A forearm cuff for a prosthetic hand has a lengthwise slit underneath, 10 mm wide, which narrows when its straps are drawn tight. The slit runs the cuff's whole length; beyond the liner it is over 13 mm wide, so that its bare edges never meet on skin there. This part lies between skin and slit so that the edges can't pinch. It rests against a foam liner of 27.8 mm inside radius, which runs from 32 to 107 mm behind the wrist axis and leaves a 20° gap over the slit. The cuff must still open and close freely. A hard grip presses it against the forearm with about 70 N near the rear strap. It meets sweat every day, and 300 are needed a year.

The part has to bridge a gap without being squeezed into it, and stay kind to skin. Foam would bulge into the slit, so I use leather 1.5 mm thick, cut from sheet as a rectangle with round corners, skived and dried to the liner's curve. Square edges would stand 1.5 mm proud of the foam, where a hard grip presses them into the forearm. So all four edges are skived on the skin side, down to 0.5 mm over the last 6 mm, and the corners are rounded to 5 mm radius, where the edge is 0.7 mm thick. Over the gap the leather keeps its full 1.5 mm, except in those last 6 mm at each end.

Its outer radius is 27.8 mm, to lie flat on the foam. It wraps 75°, about 36 mm, which leaves 13 mm of overlap on each side of the liner's 20° gap. One side is glued and the other slides, so the overlap covers the slit at any strap setting. It is 75 mm long, the same as the liner, so no foam edge is left bare along the gap.

The part in FreeCAD (millimetres):

```python
"""Tongue. Stiff leather across the slit, stuck to the liner on one side and sliding on the other.
Drawn upside down: +Z points down, out through the slit. X = 0 is at the wrist axis, and +X points toward the fingertips."""

import FreeCAD as App
import Part
from FreeCAD import Vector

CUFF_R, CUFF_WALL = 32, 2.2
LINER_X = (-107, -32)
LINER_T = 2
TONGUE_T, TONGUE_WRAP = 1.5, 75  # lies between the skin and the slit
SKIVE, EDGE_T, CORNER_R = 6, 0.5, 5  # all four edges thin out on the skin side, over so many mm and to this thickness
SKIVE_TURN, SKIVE_SLOPE = 13, 9.5  # the same along the straight sides, in degrees: 6 mm round the skin side, falling 1 mm in 6

ORIGIN, X_AXIS, Y_AXIS = Vector(0, 0, 0), Vector(1, 0, 0), Vector(0, 1, 0)


def rolled(radius, thickness, wrap, x0, x1):
    """Sheet rolled about X to an outer radius, over an angle that is centred on +Z."""
    inner = radius - thickness
    profile = Part.Face(Part.makePolygon([
        Vector(x0, 0, inner), Vector(x1, 0, inner),
        Vector(x1, 0, radius), Vector(x0, 0, radius), Vector(x0, 0, inner),
    ]))
    profile.rotate(ORIGIN, X_AXIS, -wrap / 2)
    return profile.revolve(ORIGIN, X_AXIS, wrap)


TONGUE = (CUFF_R - CUFF_WALL - LINER_T, TONGUE_T, TONGUE_WRAP, *LINER_X)


def make_tongue():
    """The rolled sheet with round corners, skived on the skin side along all four edges."""
    skin, cut = TONGUE[0] - TONGUE_T, TONGUE_T - EDGE_T
    tongue = rolled(*TONGUE)
    corners = [e for e in tongue.Edges if e.Length < TONGUE_T + 0.01]
    tongue = tongue.makeFillet(CORNER_R, corners)
    for side, end in zip((-1, 1), LINER_X):
        # a straight side: the skin side's own curve, tipped outward about the line where the skive starts
        start = App.Rotation(X_AXIS, side * (TONGUE_WRAP / 2 - SKIVE_TURN)).multVec(Vector(0, 0, skin))
        curve = Part.makeCylinder(skin, 300, Vector(0, 0, -150)).rotated(ORIGIN, Y_AXIS, 90)
        tongue = tongue.cut(curve.rotated(start, X_AXIS, -side * SKIVE_SLOPE))
        # a curved end: a cone that runs on past both ends of the skive
        cone = Part.makeCone(skin + (0.5 - 1.5 * side) * cut, skin + (0.5 + 1.5 * side) * cut,
                             3 * SKIVE, Vector(0, 0, -1.5 * SKIVE)).rotated(ORIGIN, Y_AXIS, 90)
        tongue = tongue.cut(cone.translated(Vector(end - side * SKIVE / 2, 0, 0)))
    return tongue


result = make_tongue()
Part.show(result)
```
